The last gear of a small robot's gearbox also has to carry the wheel. Distances count outward from the case's outer face. The driving pinion is acetal, with 14 teeth of module 0.5 shifted outward by 0.3, on an axis 11 mm away, from -4.5 to -1.7. An idling gear ends at -4.1. The case's 5.6 mm bearing hole runs from -1.3 to +0.6, with a 0.3 mm chamfer at its inner end. A 2 mm steel axle, knurled to 2.15 at its ends, comes from inside and stops at +6.2; it must turn with this part. Wheels have sockets for a 5.4 mm round with flats 3.7 apart, ending at +9, and two beads of 1 mm radius that reach 0.15 mm inside the flats at +2.7. The part transmits 0.08 N m at stall, carries 1.3 N at +12 and takes a 30 N outward pull. 4,000 a year.

Gear and wheel shaft are one nylon moulding, so the full 0.08 N m crosses no pressed joint. Nylon also suits the acetal pinion.

The 11 mm centre distance asks for 44 teeth, so this gear has 30. At stall its teeth carry 0.08/0.0075 = 10.7 N over a 2.2 mm face, about 32 MPa at the root with a form factor of 0.3. That is the train's highest load, acceptable for short stalls.

A 7.5 mm shoulder faces the case wall with 0.2 mm play. The 30 N pull spreads over about 14 mm², or 2 MPa.

The shaft stays round to +1, past the bearing, and then has its two flats. A shallow groove across each flat receives the wheel's bead. The 1.95 mm bore lets the axle's knurls bite 0.2 mm, and it runs 10 mm deep, so steel stiffens the shaft well outside the case. Two slides form the flatted shaft. Its tip has a 1.6 mm hole, 2 mm deep.

CAD program (CadQuery, mm):

```python
"""Output gear. z runs outward along its axis from the case's inboard face; the outer face, the brief's datum, is at z = 18.8."""

from math import acos, cos, pi, radians, sin, tan
import cadquery as cq

SIDES = (-1, 1)  # the shaft's two flats, toward -y and +y
LEAD_IN = 0.3
CASE_T = 18.8
SHAFT_D, SHAFT_FLATS, SHAFT_OUT, SHAFT_ROUND, SHAFT_HOLE_D, SHAFT_HOLE_L = 5.4, 3.7, 9, 1, 1.6, 4
DETENT_BACK = 6.3
DETENT_R = 1
DETENT_H = 0.15
MODULE, PRESSURE_ANGLE, SHIFT, BACKLASH = 0.5, 20, 0.3, 0.08
PINION_ADDENDUM, WHEEL_ADDENDUM, TIP_PLAY = 1, 1.35, 0.2  # in modules: long teeth stay in mesh when all the bearings' play is taken up
OUTPUT_TEETH = 30
PIN_D = 2
AXLE_L = 24
AXLE_START = 1
KNURL_BORE = 1.95
OUTPUT_Z = (14.9, 17.1, 17.3)  # wheel, shoulder, shaft
SHOULDER_D = 7.5


def detents(shaft_tip):
    points = [(side * (SHAFT_FLATS / 2 - DETENT_H + DETENT_R), shaft_tip - DETENT_BACK) for side in SIDES]
    return cq.Workplane("YZ").pushPoints(points).circle(DETENT_R).extrude(SHAFT_D / 2, both=True)


def involute(angle):
    return tan(angle) - angle


def half_tooth(teeth, shift, radius):
    """Half the angle that an involute tooth takes up at a radius."""
    pressure = radians(PRESSURE_ANGLE)
    base = MODULE * teeth / 2 * cos(pressure)
    thickness = MODULE * (pi / 2 + 2 * shift * tan(pressure)) - BACKLASH / 2
    return thickness / (MODULE * teeth) + involute(pressure) - involute(acos(min(base / radius, 1)))


def gear_section(plane, teeth, shift):
    """An involute gear. A pinion (positive shift) has a tooth on the y axis and a wheel a gap, so that they mesh along it."""
    own, mate = (PINION_ADDENDUM, WHEEL_ADDENDUM) if shift > 0 else (WHEEL_ADDENDUM, PINION_ADDENDUM)
    tip = MODULE * (teeth + 2 * (shift + own)) / 2
    root = MODULE * (teeth + 2 * (shift - mate - TIP_PLAY)) / 2
    foot = max(MODULE * teeth / 2 * cos(radians(PRESSURE_ANGLE)), root + 0.05)

    def at(radius, side, tooth):
        angle = pi / 2 + 2 * pi / teeth * (tooth + (shift < 0) / 2) + side * half_tooth(teeth, shift, max(radius, foot))
        return radius * cos(angle), radius * sin(angle)

    section = plane.moveTo(*at(root, -1, 0))
    for k in range(teeth):
        section = (
            section.lineTo(*at(foot, -1, k))
            .threePointArc(at((foot + tip) / 2, -1, k), at(tip, -1, k))
            .lineTo(*at(tip, 1, k))
            .threePointArc(at((foot + tip) / 2, 1, k), at(foot, 1, k))
            .lineTo(*at(root, 1, k))
            .lineTo(*at(root, -1, k + 1))
        )
    return section.close()


def shaft_end(inside, hole_depth):
    """The flatted end of a TT gearmotor's shaft; z = 0 is the case's face, and it reaches so far inside."""
    flats = (
        cq.Workplane("XY", origin=(0, 0, SHAFT_ROUND))
        .pushPoints([(0, side * (SHAFT_FLATS + SHAFT_D) / 2) for side in SIDES])
        .rect(SHAFT_D, SHAFT_D)
        .extrude(SHAFT_OUT)
    )
    return (
        cq.Workplane("XY", origin=(0, 0, -inside))
        .circle(SHAFT_D / 2)
        .extrude(inside + SHAFT_OUT)
        .cut(flats)
        .faces(">Z")
        .edges()
        .chamfer(LEAD_IN)
        .cut(cq.Workplane("XY", origin=(0, 0, SHAFT_OUT)).circle(SHAFT_HOLE_D / 2).extrude(-hole_depth))
    )


start, shoulder, shaft = OUTPUT_Z
wheel = gear_section(cq.Workplane("XY", origin=(0, 0, start)), OUTPUT_TEETH, -SHIFT).extrude(shoulder - start)
collar = cq.Workplane("XY", origin=(0, 0, shoulder)).circle(SHOULDER_D / 2).extrude(shaft - shoulder)
end = shaft_end(CASE_T - shaft, SHAFT_HOLE_L / 2).translate((0, 0, CASE_T))
bore = cq.Workplane("XY", origin=(0, 0, start)).circle(KNURL_BORE / 2).extrude(AXLE_START + AXLE_L - start)
lead_in = cq.Workplane(obj=cq.Solid.makeCone(PIN_D / 2 + LEAD_IN, KNURL_BORE / 2, LEAD_IN, pnt=cq.Vector(0, 0, start)))

result = (
    wheel.union(collar)
    .union(end)
    .cut(detents(CASE_T + SHAFT_OUT))
    .cut(bore)
    .cut(lead_in)
)
```
